A water-cooled copper plate has a bore in its underside, 65 mm across and 20 mm deep, whose ceiling holds a winding waterway with 3 mm walls between its passes; this part shuts the bore for good and lets the water in and out. The waterway begins and ends 24 mm either side of the axis, in slots 6.6 mm wide, and two bought fittings with G1/8 threads 6 mm long and hexagons of 13 mm screw in from below. Water stands at 3 bar, the plate may reach 230 °C, and 40 are needed a year.

At 230 °C a rubber seal would be at its limit, so the plug is silver-brazed in. It's copper like the plate, so both grow alike and the joint isn't strained.

It's turned to 64.9 mm, which leaves 0.1 mm on the diameter for the solder to creep into. At 20 mm high it fills the bore and ends flush. Its upper face meets the walls of the waterway, so the water follows the passes and takes no short cut. If 3 bar acted on the whole face, it would push with 0.3 × π/4 × 65² = 1,000 N; spread over 4,100 mm² of brazed wall that is 0.25 MPa.

Two holes of 8.8 mm, the drill for G1/8, run right through, 24 mm either side of the axis, and open under the ends of the waterway. Only the lower 10 mm are threaded, enough for the fittings' 6 mm.

The part in FreeCAD (millimetres):

```python
"""Chill plug. Is brazed in with its ports under the ends of the waterway."""

import FreeCAD as App
import Part
from FreeCAD import Vector

SIDES = (-1, 1)
BRAZE_PLAY = 0.1
G18 = 9.73  # ISO 228 pipe thread
PIPE_PITCH = {G18: 0.907}
CHILL_BORE = 65
CHILL_PLUG = 20
CHILL_PASSES = [(24, 11), (14.4, 22), (4.8, 26)]
CHILL_PORTS = [(k * CHILL_PASSES[0][0], 0) for k in SIDES]


def holes(shape, d, z0, z1, points):
    for x, y in points:
        shape = shape.cut(Part.makeCylinder(d / 2, z1 - z0, Vector(x, y, z0)))
    return shape


def disc(d, z0, z1, edge=0.5):
    """A turned round with both outer edges chamfered."""
    body = Part.makeCylinder(d / 2, z1 - z0, Vector(0, 0, z0))
    rims = [e for e in body.Edges if isinstance(e.Curve, Part.Circle)]
    return body.makeChamfer(edge, rims)


def core_of(d):
    """The drill for a thread."""
    return round(d - PIPE_PITCH[d], 1)


plug = disc(CHILL_BORE - BRAZE_PLAY, 0, CHILL_PLUG)
plug = holes(plug, core_of(G18), 0, CHILL_PLUG, CHILL_PORTS)
plug = holes(plug, G18, 0, CHILL_PLUG / 2, CHILL_PORTS)  # G1/8 ports

result = plug.removeSplitter()
Part.show(result)
```
